- The last stop for a gantry bridge that has run past its limit switch. A rubber buffer on the bridge strikes it.
- Buffer: 50 mm diameter, 40 mm long, moving parallel to the mounting plate. Its axis is 34 mm off the plate's face, level with the plate's middle. Contact must be 50 mm from the plate's middle.
- Mounting plate: 170 x 70 mm; the block is welded to it. Four M8 bolt heads sit at ±70 and ±20 mm.
- Impact: up to 65 J by estimate, rarely. Plate and block are unbolted together, and may be replaced after a hard hit.
- 120 a year; cheap and simple.

A solid block would do, but a slice of rectangular tube gives the same faces for one saw cut. I use 60 x 100 mm tube with a 6 mm wall, cut 54 mm long and set with its open ends up and down.

The 100 mm side puts a striking face 50 mm either way from the plate's middle, so one part serves both ends of the runway. The 60 mm side reaches past the buffer, which covers 9 to 59 mm from the plate. The tube's corners are rounded to 12 mm, so the buffer's outer edge meets a curve, which soft rubber allows. The 54 mm height covers its diameter with 2 mm over at top and bottom, and leaves 8 mm of plate for the welds. The bolt heads stay 12 mm clear.

If the rubber gives 15 mm, 65 J means about 2 x 65 / 0.015 = 8.7 kN. The tube is held on one side only, so its corners may take a permanent set at that force. I accept this for a replaceable crash part; a drop test should confirm it.

The part in CadQuery (millimetres):

```python
"""Stop block. The origin is the tube's centre, 30 mm off the plate's face; Z is up and the buffer moves along Y."""

import cadquery as cq

STOP_L = 100
STOP_W = 60
STOP_H = 70
WALL = 6

length = STOP_H - 2 * 8

bore = (
    cq.Workplane("XY")
    .box(STOP_W - 2 * WALL, STOP_L - 2 * WALL, length)
    .edges("|Z")
    .fillet(WALL)
)

result = (
    cq.Workplane("XY")
    .box(STOP_W, STOP_L, length)
    .edges("|Z")
    .fillet(2 * WALL)
    .cut(bore)
)
```
